Two flat plates, 350 x 602 mm, close the front and back of a belt drive, and this part joins them and keeps dust and fingers out. With the front plate's rear face as datum, shafts and nuts reach 135 mm back. The lower shaft is central, 146 mm above the plates' bottom edge, and the upper one is 280 mm higher, adjustable by 4 mm each way. Both pulleys have flanges 212 mm across. Both shafts are held from the front plate's side, so the belt's pull doesn't come through here, but the back plate is taken off for belt changes and must return to the same place. 120 a year are needed.

The frame has to enclose and locate but carries little, so it is 6061 aluminium. I mill it from one block, since welded walls would need milling afterwards anyway. It is 138 mm deep, which leaves 3 mm behind the shafts.

The window is 260 x 542 mm. That gives the pulley flanges 24 mm at each side, 10 mm at the bottom and 36 mm at the top with the upper shaft raised. Its corners have a radius of 40 mm, so a stout cutter can reach 69 mm down, half the depth from each side.

The side walls come out 45 mm thick. They hold six M14 threads in each face, 34 mm deep, and two 12 mm dowel holes, 22 mm deep. The dowels are tight in the frame and bring the back plate home each time. The outer seams have 0.8 mm chamfers, and the whole frame is anodised black.

CAD program (CadQuery, mm):

```python
"""Belt frame. The origin is on the lower shaft's axis, at the front plate's rear face; y points up and z back."""

import cadquery as cq

SCREW_Z = 146
PITCH = {4: 0.7, 6: 1, 8: 1.25, 10: 1.5, 12: 1.75, 14: 2, 16: 2, 20: 2.5, 24: 3}  # ISO coarse threads
CASE_W = 350
CASE_H = 602
CASE_R = 1
FRAME_T = 138
SEAM = 0.8
CASE_Y = CASE_H / 2 - SCREW_Z  # the frame's middle, above the lower shaft, which is SCREW_Z above the bottom edge
CASE_SCREW = 14
CASE_SCREW_GAP = 304
CASE_SCREW_STEP = 279
CASE_TAP = 34
WINDOW_W, WINDOW_H, WINDOW_R = 260, 542, 40
DOWEL_D = 12
DOWEL_L = 30
DOWEL_STEP = 140
DOWEL_PROUD = 8
DOWEL_SEAT = DOWEL_L - DOWEL_PROUD
CASE_HOLES = [(side * CASE_SCREW_GAP / 2, CASE_Y + side * row * CASE_SCREW_STEP) for side in (1, -1) for row in (-1, 0, 1)]
DOWEL_HOLES = [(side * CASE_SCREW_GAP / 2, CASE_Y + side * DOWEL_STEP) for side in (1, -1)]


def facing(z, way):
    """The end face at z, seen from +z (way 1) or from -z (way -1)."""
    return cq.Plane(origin=(0, 0, z), xDir=(1, 0, 0), normal=(0, 0, way))


def holes(part, z, way, points, d, depth):
    return (
        part.copyWorkplane(cq.Workplane(facing(z, way)))
        .pushPoints([(x, way * y) for x, y in points])
        .hole(d, depth)
    )


def core_depth(depth, pitch):
    return depth + 2.5 * pitch


def tapped_holes(part, z, way, points, size, depth):
    pitch = PITCH[size]
    part = holes(part, z, way, points, size, depth)
    return holes(part, z, way, points, core_size(size, pitch), core_depth(depth, pitch))


def core_size(size, pitch):
    return round(size - pitch + 0.001, 1)


def rounded_plate(wide, high, radius, thick, y=0):
    return (
        cq.Workplane("XY", origin=(0, y, 0))
        .rect(wide, high)
        .extrude(thick)
        .edges("|Z")
        .fillet(radius)
    )


frame = (
    rounded_plate(CASE_W, CASE_H, CASE_R, FRAME_T, CASE_Y)
    .faces("<Z or >Z")
    .edges()
    .chamfer(SEAM)
    .cut(rounded_plate(WINDOW_W, WINDOW_H, WINDOW_R, FRAME_T, CASE_Y))
)
for z, way in ((0, -1), (FRAME_T, 1)):
    frame = tapped_holes(frame, z, way, CASE_HOLES, CASE_SCREW, CASE_TAP)
    frame = holes(frame, z, way, DOWEL_HOLES, DOWEL_D, DOWEL_SEAT)

result = frame
```
